A machine bed stands on hollow piers, each made of two upright steel plates. This part ties the two plates together and carries load down between them.

- The plates are 6.35 mm thick and 329 mm high. Their inner faces are 207.3 mm apart.
- Each pier needs the part at four places: 300 mm and 1,056 mm either side of its middle.
- At the outer places a foot block fills the lowest 25.4 mm between the plates, and a side beam rests on the pier's top edge.
- At the inner places there is no block. A tube 101.6 mm wide and 152.4 mm high butts against the outside of a plate, level with its top.
- Worst load: 16 kN downward at one place.
- The pier is welded and painted, and stands in a wet shop.
- 720 a year.

The part has to fill the gap between the plates and take 16 kN without buckling. A flat rectangle does that. I cut it by laser from 6.35 mm mild steel, the same thickness as the pier plates, and weld it in.

It is 207.3 mm wide to meet both plates and 303.6 mm high, from the top of the foot block to the top of the pier. The section is 207.3 x 6.35 = 1,316 mm², so 16 kN gives 12 MPa. With both long edges welded, the plate would yield before it buckled.

The inner places have no foot block and could take a taller plate. I use the same height there, so one part serves all four places. The 25 mm left open at the bottom does no harm, because the tube it backs sits at the top.

CAD program (OpenSCAD, mm):

```openscad
// Pier web.

$fn = 96;

PLATE = 6.35;
BED_Z = 335;
PIER_W = 220;
PIER_Z = 6;
SOLE_T = 25.4;

web_w = PIER_W - 2 * PLATE;
web_h = BED_Z - PIER_Z - SOLE_T;

translate([-web_w / 2, 0, -PLATE / 2])
    cube([web_w, web_h, PLATE]);
```
